A column 160 mm wide and 66 mm deep has to stand square on a 10 mm aluminium table. From the middle of the column's back, x right and y to the rear, its end has M6 threads at x ±50 and ±70, y −7.5, and two gussets behind it have M6 threads at x ±33, y 22 and 46. The table offers M8 threads at x ±78, y −84 and 58, and, for 6 mm dowels at y −84, a reamed hole at x −55 and a slot along x at x 55. The column's cover hangs on 3 mm pins at x ±52, y −62, and sensor leads come down at (−35, −17). A shove on the screen above gives 80 N m backwards and 83 N m about the vertical. A carriage passes at y −141, and 200 are built a year.

The foot joins parts that are screwed from opposite sides. Column and gussets are held from below, with the M6 heads sunk 6.5 mm so the underside sits flat; the table's M8 screws go in from above, outside the column, where a key reaches them. A 15 mm plate leaves 8.5 mm under the M6 heads and 6.5 mm under the M8 heads.

At 186 x 172 mm it takes in all four table screws and stays 43 mm clear of the carriage. Tipping about the rear screws, 80 N m over 142 mm puts about 280 N in each front screw.

Twist about the vertical is shared by friction and two dowels 110 mm apart, at most 755 N each. Their holes go right through, so the dowels are driven from above once the column stands.

It is milled from 6061 plate: flat work with many holes, and no tooling to pay for.

The part in OpenSCAD (millimetres):

```openscad
// Column foot.

$fn = 96;
eps = 0.01;

CLEARANCE = [[2, 2.4], [3, 3.4], [4, 4.5], [5, 5.5], [6, 6.6], [8, 9]];  // ISO 273 medium
COUNTERBORE = [[2, 4.3], [3, 6], [4, 8], [5, 9.5], [6, 11], [8, 15]];
DOWEL_GRIP = 0.02;

RAIL_Y = 52;
RIB_HOLE_Z = 62;
SENSOR_Y = 33;
FOOT_T = 15;
FOOT_X = 93;
FOOT_Y = [-98, 74];  // from the column's back
FOOT_R = 3;
GUSSET_BACK = [22, 46];

function grid(firsts, seconds) = [for (a = firsts, b = seconds) [a, b]];
function both(half) = [-half, half];

// The holes go down from z = 0.
module plain(d, depth) {
    translate([0, 0, -depth]) cylinder(d = d, h = depth + eps);
}

module counterbored(m) {
    plain(lookup(m, CLEARANCE), FOOT_T + eps);
    plain(lookup(m, COUNTERBORE), m + 0.5);
}

// Reamed under size, to grip a dowel.
module pinned(d, depth, through = false) {
    reamed_d = d - DOWEL_GRIP;
    plain(reamed_d, depth + (through ? eps : 0));
    // Drilled before the reamer
    if (!through)
        plain(round((reamed_d - 0.2) * 10) / 10, depth + 0.7);
}

module at(places) {
    for (p = places) translate(p) children();
}

module plate() {
    linear_extrude(FOOT_T)
        offset(r = FOOT_R) offset(delta = -FOOT_R)
            translate([-FOOT_X, FOOT_Y[0]])
                square([2 * FOOT_X, FOOT_Y[1] - FOOT_Y[0]]);
}

difference() {
    plate();

    // From the top
    translate([0, 0, FOOT_T]) {
        // table
        at(grid(both(78), [-84, 58])) counterbored(8);
        // dowels
        at(grid(both(55), [-84])) pinned(6, FOOT_T, through = true);
        // cover
        at(grid(both(RAIL_Y), [-RIB_HOLE_Z])) pinned(3, 4);
        // wires
        at([[-35, -17]]) plain(14, FOOT_T + eps);
    }

    // From the underside
    mirror([0, 0, 1]) {
        // body
        at(grid([-50, 50, -70, 70], [-7.5])) counterbored(6);
        // gussets
        at(grid(both(SENSOR_Y), GUSSET_BACK)) counterbored(6);
    }
}
```
